A painting robot hangs from a booth's ceiling frame, and this piece joins the two; we need 40 a year. Measured from the swivel axis, the frame has 50 mm square pads with M16 bolts at (±175, ±115). From below comes the robot's flange, 280 square and 18 thick, with clearance holes for M16 at (±115, ±115), locating pins of 10 at (-128, ±80) and a sealing ring of 265 mean diameter; from above, a round hatch of 276 with eight M5 clearance holes on a 260 circle, the first at 22.5°, closes an opening of at least 240, through which the swivel motor is lifted out. A paint union M10 x 1 passes at (-175, -60), the robot weighs 850 N and tips with up to 1,700 N m in any direction, the room below holds air at 5 mbar, and fitters reach the flange's bolts only from underneath.

Tipping over a corner is worst: one flange bolt then pulls 1,700 / 0.325 + 850 / 4 = 5.4 kN, 60 mm from the nearest frame bolt. That is 324 N m. Over a strip 70 wide, less an 18 hole, a 20 mm plate sees 93 MPa, well under the 225 at which S235 yields at this thickness.

Steel of that thickness also takes M16 threads directly, so the bolts go in from below and nobody has to hold nuts above. The outline is 400 by 300, which covers the pads but for the tips of their corners.

The opening is 244. That leaves a land 8.5 wide inside the sealing ring's groove. The hatch's M5 threads lie almost over that ring, so they are blind, 10 deep from the top; drilled through, they would leak.

Outline and opening are laser cut. Threads and pin holes are drilled in a jig, and the edges are broken before painting.

CAD program (build123d, mm):

```python
"""Ceiling plate."""

import math
from collections import namedtuple
from build123d import *

POINT = 0.18  # of a 140 degree drill, in diameters
PITCH = {2.5: 0.45, 3: 0.5, 4: 0.7, 5: 0.8, 6: 1, 8: 1.25, 10: 1.5, 12: 1.75, 16: 2}
SUNK = 8  # across the seat of a cone-point screw M8
BASE_BOLTS = 115
BASE_DOWELS = [(-128, 80), (-128, -80)]
CEILING, CEILING_BOLTS = (400, 300, 20), (175, 115)
PAINT_PORT = (-175, -60)  # in the ceiling plate
HATCH_OPENING = 244
HATCH_PCD = 260
DOWN = (Align.CENTER, Align.CENTER, Align.MAX)
CUT = Mode.SUBTRACT


def polar(r, angle):
    return r * math.cos(math.radians(angle)), r * math.sin(math.radians(angle))


def bolt_circle(pcd, count, start=0):
    return [polar(pcd / 2, start + 360 * k / count) for k in range(count)]


Holes = namedtuple("Holes", "kind d depth places pitch", defaults=[None])


def above(z, points, frame=Location()):
    return [frame * Pos(x, y, z) for x, y in points]


def sink(holes):
    for row in holes:
        with Locations(*row.places):
            Cylinder(row.d / 2, row.depth, align=DOWN, mode=CUT)
            if row.kind in ("tap", "pin", "sunk"):
                pitch = row.pitch or PITCH.get(row.d)
                core, deep = (row.d - pitch, row.depth + 2 * pitch) if row.kind == "tap" else (row.d - 0.2 * (row.kind == "pin"), row.depth + 1)
                Cylinder(core / 2, deep, align=DOWN, mode=CUT)
                with Locations((0, 0, -deep)):
                    Cone(0, core / 2, POINT * core, align=DOWN, mode=CUT)
            if row.kind == "sunk":
                Cone(row.d / 2, SUNK / 2, (SUNK - row.d) / 2, align=DOWN, mode=CUT)


BASE_CORNERS = [(x * BASE_BOLTS, y * BASE_BOLTS) for x in (-1, 1) for y in (-1, 1)]
HATCH_SCREWS = bolt_circle(HATCH_PCD, 8, 22.5)
CEILING_HOLES = [
    Holes("tap", 5, 10, above(CEILING[2], HATCH_SCREWS)),
    Holes("thread", 16, CEILING[2], above(CEILING[2], BASE_CORNERS)),
    Holes("ream", 10, CEILING[2], above(CEILING[2], BASE_DOWELS)),
    Holes("thread", 10, CEILING[2], above(CEILING[2], [PAINT_PORT]), 1),
    Holes("drill", 18, CEILING[2], above(CEILING[2], [(x * CEILING_BOLTS[0], y * CEILING_BOLTS[1]) for x in (-1, 1) for y in (-1, 1)])),
]


def ceiling_outline():
    with BuildSketch() as sketch:
        RectangleRounded(*CEILING[:2], 20)
        Circle(HATCH_OPENING / 2, mode=CUT)
    return sketch.sketch


with BuildPart() as plate:
    extrude(ceiling_outline(), CEILING[2])
    sink(CEILING_HOLES)

result = plate.part
```
